A gasket is needed between a motor's housing and the shell of its power connector, to keep out coolant mist to IP64 at up to 120 °C; 2,000 are needed a year. With the centre of the housing's cable opening as datum, the shell's underside has a channel 50 mm wide and 0.8 mm deep along its full 86 mm length, and its screws clamp metal on metal outside that channel. The shell's cavity is 39.4 mm wide and reaches 39 mm to one end and 39.5 mm to the other; inside it the gasket must clear the opening's edging, 31 x 43 mm, and an earth washer 8 mm across, 33 mm from the centre along the length, and it must stay put while the leads are crimped with the shell loose.

FKM sheet stands 120 °C and coolant, and a steel-rule die cuts it in one stroke. The sheet has an adhesive back, so the gasket stays on the housing while the leads are crimped.

It is 1 mm thick in a 0.8 mm channel. The metal faces therefore set the squeeze at 20 %, however hard the screws are pulled.

The outside is 49 x 85 mm, 0.5 mm inside the channel and the shell's ends all round. The window is 38 x 78 mm. It passes the edging with 3.5 mm to spare at each side and the earth washer with 2 mm. The long sides are 5.5 mm wide, of which 4.8 mm lies under metal. The ends are only 3.5 mm wide, with at least 3 mm under metal, because the washer needs the length. Corners are rounded to 2 mm.

The model, in FreeCAD:

```python
"""Connector gasket."""

import FreeCAD as App
import Part
from FreeCAD import Vector

GASKET_T = 1
SHELL_FOOT = (76, 86)
SHELL_R = 22.5
SHELL_WALL = 3.5
SHELL_CHANNEL = 50  # takes the gasket, so that the screws clamp metal on metal
CONNECTOR_GASKET, GASKET_WINDOW = (SHELL_CHANNEL - 1, SHELL_FOOT[1] - 1), (2 * (SHELL_R - SHELL_WALL), SHELL_FOOT[1] - 2 * SHELL_WALL - 1)


def rounded_plate(length, width, radius):
    plate = Part.makeBox(length, width, GASKET_T, Vector(-length / 2, -width / 2, 0))
    corners = [e for e in plate.Edges if e.BoundBox.ZLength > GASKET_T / 2]
    return plate.makeFillet(radius, corners)


gasket = rounded_plate(*CONNECTOR_GASKET, 2).cut(rounded_plate(*GASKET_WINDOW, 2))

result = gasket
Part.show(result)
```
